We need 40 of these a year: the piece that joins a 100 mm mecanum wheel to its gear motor on an indoor robot. Measure from the wheel's inner face. The wheel has a 22 mm bore, a flat inner plate 72 mm across, and six 5.5 mm holes on a 47.5 mm circle; it is 46 mm wide. The motor shaft is 8 mm with a flat 3 mm from its axis. It ends 6 mm short of the wheel's face and has a 3 mm cross hole 13 mm inboard of that face, parallel to the flat. The chassis wall stands 30 mm inboard.

The motor gives 1.5 N m rated and 3.5 N m at stall. The wheel's angled rollers turn that into up to 70 N of side thrust either way, and the wheel may carry 120 N.

Torque reverses constantly and side thrust pulls both ways, so a set screw on the flat isn't enough. A 3 mm spring pin goes through hub and shaft: 3.5 N m across 8 mm is about 440 N at each side of the shaft, and the same pin holds the thrust. An M5 set screw on the flat, 19 mm inboard, takes out the play.

Everything else is round about one axis, so I turn it from 6061 bar and drill the cross holes afterwards. A 21.94 mm pilot, 3 mm long, centres the wheel. The 58 mm flange is 6 mm thick, enough for three M5 threads on the wheel's own circle; I use every second hole. The neck is 21 mm, which covers a 20 mm pin, with a 26 mm step under the flange. It ends 27 mm inboard and clears the chassis by 3 mm.

CAD program (CadQuery, mm):

```python
"""Wheel hub."""

import cadquery as cq

WHEEL_PCD, WHEEL_BORE = 47.5, 22
HUB_D, HUB_T, HUB_NECK, HUB_STEP, HUB_STEP_L, HUB_L, HUB_SET_Z, HUB_EDGE = 58, 6, 21, 26, 3, 27, -19, 0.5
HUB_PILOT, HUB_PILOT_L = WHEEL_BORE - 0.06, 3
AXLE_D = 8
HUB_PIN_D, HUB_PIN_Z = 3, -13  # spring pin through hub and shaft


def make_wheel_hub():
    """About the face that the wheel lies on. The bore takes the motor's 8 mm shaft, the pilot the wheel's 22 mm bore; the pin takes torque and side thrust."""
    r, pilot, c, step = AXLE_D / 2, HUB_PILOT / 2, HUB_EDGE, -HUB_T - HUB_STEP_L
    body = (
        cq.Workplane("XZ")
        .polyline([(r + c, -HUB_L), (HUB_NECK / 2 - c, -HUB_L), (HUB_NECK / 2, c - HUB_L), (HUB_NECK / 2, step), (HUB_STEP / 2, step),
                   (HUB_STEP / 2, -HUB_T), (HUB_D / 2, -HUB_T), (HUB_D / 2, 0), (pilot, 0), (pilot, HUB_PILOT_L - c), (pilot - c, HUB_PILOT_L),
                   (r, HUB_PILOT_L), (r, c - HUB_L)])
        .close()
        .revolve(360, (0, 0, 0), (0, 1, 0))
    )
    wheel_holes = cq.Workplane("XY").polarArray(WHEEL_PCD / 2, 60, 360, 3).circle(5 / 2).extrude(-HUB_T)
    set_screw = cq.Workplane("YZ").center(0, HUB_SET_Z).circle(5 / 2).extrude(HUB_NECK)
    pin = cq.Workplane("XZ").center(0, HUB_PIN_Z).circle(HUB_PIN_D / 2).extrude(HUB_NECK / 2, both=True)
    return body.cut(wheel_holes).cut(set_screw).cut(pin)


result = make_wheel_hub()
```
